An infrared emitter and receiver look outward at maze walls from under a robot's round board, and this part, 150 a year, holds them and keeps stray light from passing between them. With radii from the robot's centre and depths below the board's underside, the board ends at radius 60 and has two 2.1 mm locating holes at radius 55.7, 3 mm either side of the centreline. Lead holes, a pair 2.54 mm apart for each lamp, lie at radius 49.2 for the emitter and 51.0 for the receiver. The emitter is 5 mm across and 5.4 long with a 5.8 mm flange; the receiver is 3 mm across and 4 long with a 3.8 mm flange. The next board lies 15 mm down, with pin heads 0.3 mm high. Inside radius 50.5, solder joints may hang 1.5 mm below the board. The light is 940 nm, and black epoxy may be poured in behind the lamps.

Light leakage shapes this part. It is sintered from PA12 filled with carbon black, which stops 940 nm; stepped pockets in both directions need no tool.

The emitter sits low, 9.9 mm down, and the receiver 3.8 mm down. That leaves 1.8 mm of nylon between their bores, 0.95 mm at the emitter's flared mouth, and 1 mm between the wider flange pockets. Both go in from the back until their flanges seat. The leads rise through 3.8 mm wide slots, which open the wall between the pockets at the rear, so the poured epoxy closes it again.

The body is 10 wide, 11 deep and 14.2 high: 0.8 mm above the lower board, or 0.5 over the pin heads. The emitter's bore flares from 5.3 to 7 mm over the last 2 mm, to let its beam spread. Two 1.8 mm pegs locate the housing in the board, and a step 3 mm long and 2 high clears the solder joints.

CAD program (build123d, mm):

```python
"""Sensor housing. Hangs under the deck and looks along +x; both lamps go in from the back. x = 0 is its front face, at radius 58.5 from the robot's centre, and z = 0 the deck's underside. The nylon is filled with carbon black, which stops 940 nm"""

from build123d import *

LEAD_IN = 0.3
EYE_W = 10
EYE_H = 14.2
EYE_DEPTH = 11
EYE_ROUND = 2
EYE_CONE_D, EYE_CONE_L, EYE_FIT = 7, 2, 0.3
EYE_SLOT_W, EYE_LEAD_ROOM = 3.8, 0.6  # the ways of the leads
EYE_PEG_D = 1.8
EYE_PEG_L = 1.5
EYE_RELIEF_L, EYE_RELIEF_H = 3, 2  # clears the solder joints below the deck
EYE_PEGS = [(-2.8, y) for y in (-3, 3)]
EMITTER = dict(d=5, length=5.4, flange=5.8, drop=9.9, seat=6, leads=9.3)  # the leads of both are bent 2 behind the flange
RECEIVER = dict(d=3, length=4, flange=3.8, drop=3.8, seat=4.3, leads=7.5)
LOW = (Align.CENTER, Align.CENTER, Align.MIN)
HIGH = (Align.CENTER, Align.CENTER, Align.MAX)


def eye_pockets(filled_by_flange=0):
    """Each lamp has a pocket of its own behind its seat, with a slot that takes its leads up to the deck."""
    with BuildPart() as pockets:
        for lamp in (EMITTER, RECEIVER):
            with Locations(Plane.YZ.offset(-EYE_DEPTH)), Locations((0, -lamp["drop"])):
                Cylinder((lamp["flange"] + EYE_FIT) / 2, EYE_DEPTH - lamp["seat"] - filled_by_flange, align=LOW)
            with Locations((-EYE_DEPTH, 0, 0)):
                Box(EYE_DEPTH - lamp["leads"] + EYE_LEAD_ROOM, EYE_SLOT_W, lamp["drop"], align=(Align.MIN, Align.CENTER, Align.MAX))
    return pockets.part


pockets = eye_pockets()
with BuildPart() as housing:
    Box(EYE_DEPTH, EYE_W, EYE_H, align=(Align.MAX, Align.CENTER, Align.MAX))
    fillet(housing.edges().filter_by(Axis.X).group_by(Axis.Z)[0], EYE_ROUND)
    add(pockets, mode=Mode.SUBTRACT)
    with Locations((-EYE_DEPTH, 0, 0)):
        Box(EYE_RELIEF_L, EYE_W, EYE_RELIEF_H, align=(Align.MIN, Align.CENTER, Align.MAX), mode=Mode.SUBTRACT)
    for lamp in (EMITTER, RECEIVER):
        with Locations(Plane.YZ), Locations((0, -lamp["drop"])):
            Cylinder((lamp["d"] + EYE_FIT) / 2, lamp["seat"], align=HIGH, mode=Mode.SUBTRACT)
    with Locations(Plane.YZ), Locations((0, -EMITTER["drop"])):
        Cone((EMITTER["d"] + EYE_FIT) / 2, EYE_CONE_D / 2, EYE_CONE_L, align=HIGH, mode=Mode.SUBTRACT)
    with Locations(*EYE_PEGS):
        Cylinder(EYE_PEG_D / 2, EYE_PEG_L, align=LOW)
    chamfer(housing.edges().group_by(Axis.Z)[-1], LEAD_IN)

result = housing.part
```
